Front half of a tilting camera head on a toy quadcopter, 100,000 a year. Datum: the tilt axis, with z toward the lens, x along the axis and y up. The head parts at z = 0.

- Back shell: 1.5 mm pegs, 2.4 mm long, at (±7.4, 5.1), and holes for 1.2 mm screws at (±7, −5.1).
- Camera module: 8 × 8 × 4.5 mm, with a 5.4 mm lens barrel standing 0.9 mm proud. It is glued in against the inside of the face. A clear 0.4 mm adhesive film covers the face and the lens.
- Pivots: a 3.2 mm pin enters from each side and runs in an O-ring, 3 mm inside and 1 mm thick, which must give the friction that holds the angle.
- The supports' inner faces are 21 mm apart. Below the axis each carries a rest, hollowed to 6.85 mm across, that lines the head up with the pins' holes. The rests reach in to 9.85 mm from the middle.
- The ground is 15.7 mm below the axis, and the head tilts from level to 75° down while the aircraft stands on it.

The ground decides the length. The face is 12.5 mm ahead of the axis, and its lower edge is 7.5 mm below it. That edge swings on a radius of √(12.5² + 7.5²) = 14.6 mm, so it passes 1.1 mm above the ground.

The shell is moulded in ABS with 1.05 mm walls and opens along the lens, so the module's pocket needs no slide. Two ribs centre the module sideways, and a 5.6 mm hole takes its barrel. The ribs stand 8.2 mm apart at their roots, which gives the module the same 0.1 mm a side as its barrel. At 8.0 mm apart they would leave an 8 mm module 0.01 mm, and one that is 0.1 mm over size would jam 3.7 mm short of the face. The face is 1.4 mm thick, with a 0.4 mm recess that sets the film flush.

Each side carries half of a ring seat, 4.8 mm across and 1.3 mm deep. Round a 3.2 mm pin that leaves 0.8 mm for a 1 mm ring, a squeeze of one fifth. The walls are thicker behind the seats, and half-collars bring them out to 10.38 mm, close to the supports. The collars are 6.7 mm across, 0.15 mm less than the rests, and the head's sides, 9.7 mm from the middle, clear the rests by 0.15 mm. Sockets and screw pilots match the back shell.

The part in FreeCAD (millimetres):

```python
"""Camera front shell."""

import math
import FreeCAD as App
import Part
from FreeCAD import Vector

TILT_AHEAD = 4.5
DRAFT = math.tan(math.radians(0.7))
ARM_PILOT = 0.95
HEAD_W, HEAD_R, HEAD_L, HEAD_CORNER, HEAD_WALL, FACE_H, FACE_DROP = 19.4, 7.7, 17 - TILT_AHEAD, 2.6, 1.05, 12.8, 1.2
TRUNNION_D = 3.2
RING_SEAT = (4.8, 1.3)
COLLAR_D = 6.7
COLLAR_X = 10.38
SEAT_BACK = COLLAR_X - RING_SEAT[1] - 0.92
HEAD_PEG = (7.4, 5.1)
HEAD_PEG_D = 1.5
HEAD_SCREW = (7, -5.1)
FACE_PLATE_T, FACE_PLATE_INSET, LENS_D = 0.4, 0.8, 5.4


def outline_edges(oblong, z=0, inset=0):
    """Lines and arcs at height z round an (x0, x1, y0, y1, corner radius) oblong, moved inward by inset."""
    x0, x1, y0, y1, r = oblong
    x0, x1, y0, y1 = x0 + inset, x1 - inset, y0 + inset, y1 - inset
    r = max(r - inset, 0.2) if r else 0
    corners = []
    for x, y, start in ((x0 + r, y0 + r, 180), (x1 - r, y0 + r, 270), (x1 - r, y1 - r, 0), (x0 + r, y1 - r, 90)):
        angles = [math.radians(start + turn) for turn in (0, 45, 90)]
        corners.append([Vector(x + r * math.cos(a), y + r * math.sin(a), z) for a in angles])
    edges = []
    for corner, following in zip(corners, corners[1:] + corners[:1]):
        if r:
            edges.append(Part.Arc(*corner).toShape())
        edges.append(Part.makeLine(corner[2], following[0]))
    return edges


def stack(low, high):
    """A ruled loft between two (oblong, z, inset) levels; flat sides stay planes."""
    def side(a, b):
        if isinstance(a.Curve, Part.Line):
            (a0, a1), (b0, b1) = [[v.Point for v in edge.Vertexes] for edge in (a, b)]
            return Part.Face(Part.makePolygon([a0, a1, b1, b0, a0]))
        return Part.makeRuledSurface(a, b)
    bottom, top = outline_edges(*low), outline_edges(*high)
    sides = [side(a, b) for a, b in zip(bottom, top)]
    return Part.Solid(Part.Shell([Part.Face(Part.Wire(bottom)), *sides, Part.Face(Part.Wire(top))]))


def drafted(oblong, root, tip, draft=DRAFT):
    """An extrusion that narrows from its root to its tip."""
    levels = [(oblong, root, 0), (oblong, tip, abs(tip - root) * draft)]
    return stack(*sorted(levels, key=lambda level: level[1]))


def peg(x, y, d, root, tip):
    """A boss, or a core pin, that narrows from d at its root."""
    h = abs(tip - root)
    r_root, r_tip = d / 2, d / 2 - h * DRAFT
    if tip > root:
        return Part.makeCone(r_root, r_tip, h, Vector(x, y, root))
    return Part.makeCone(r_tip, r_root, h, Vector(x, y, tip))


def pin(x, y, d, z0, z1):
    return Part.makeCylinder(d / 2, z1 - z0, Vector(x, y, z0))


def block(x0, x1, y0, y1, z0, z1):
    return Part.makeBox(x1 - x0, y1 - y0, z1 - z0, Vector(x0, y0, z0))


def pair(*shapes):
    """Right-hand features and their left-hand twins."""
    return [*shapes, *(shape.mirror(Vector(0, 0, 0), Vector(1, 0, 0)) for shape in shapes)]


def head_body(wall=0):
    at_axis = (-HEAD_W / 2, HEAD_W / 2, -HEAD_R, HEAD_R, HEAD_CORNER)
    body = stack((at_axis, -0.01 * wall, wall), (face_outline(), HEAD_L, wall))
    if wall:
        body = body.cut(block(-20, 20, -20, 20, HEAD_L - 1.4 * wall / HEAD_WALL, 30))
    return body


def face_outline():
    return (0.25 - HEAD_W / 2, HEAD_W / 2 - 0.25, -FACE_H / 2 - FACE_DROP + 0.1, FACE_H / 2 - FACE_DROP, HEAD_CORNER)


def on_tilt_axis(d, x0, x1):
    return Part.makeCylinder(d / 2, x1 - x0, Vector(x1, 0, 0), Vector(-1, 0, 0))


def trunnion_hole():
    """With a seat at each end for a friction ring."""
    return [on_tilt_axis(TRUNNION_D + 0.1, -20, 20), *pair(on_tilt_axis(RING_SEAT[0], COLLAR_X - RING_SEAT[1], 20))]


def collars(end):
    """A shell's half of the collars round those seats."""
    return on_tilt_axis(COLLAR_D, -COLLAR_X, COLLAR_X).common(block(-20, 20, -20, 20, 0, end))


def seat_backs(end):
    """The walls are thicker behind those seats."""
    return pair(drafted((SEAT_BACK, HEAD_W, -HEAD_R / 2, HEAD_R / 2, 0), -0.1, end, draft=-DRAFT))


shell = head_body().fuse(collars(HEAD_L)).removeSplitter()
shell = shell.cut([head_body(HEAD_WALL).cut(seat_backs(HEAD_L)), *trunnion_hole()])
face_plate = Part.Face(Part.Wire(outline_edges(face_outline(), HEAD_L - FACE_PLATE_T, FACE_PLATE_INSET - 0.1)))
shell = shell.cut(face_plate.extrude(Vector(0, 0, 1)))

# peg sockets, screw bosses and the module's pocket
bosses = [peg(*at, 3.7, HEAD_L, 0).common(head_body(0.5)) for at in (HEAD_PEG, HEAD_SCREW)]
shell = shell.fuse(pair(*bosses)).removeSplitter()
shell = shell.cut(pair(pin(*HEAD_PEG, HEAD_PEG_D + 0.1, -1, 3), peg(*HEAD_SCREW, ARM_PILOT + 0.05, -0.1, 5.5)))
shell = shell.fuse(pair(drafted((4.1, 5.15, -1.2, 1.2, 0), HEAD_L - 1, HEAD_L - 7)))      # 0.1 a side for the 8 mm module
shell = shell.cut(pin(0, 0, LENS_D + 0.2, HEAD_L - 2, HEAD_L))

result = shell.removeSplitter()
Part.show(result)
```
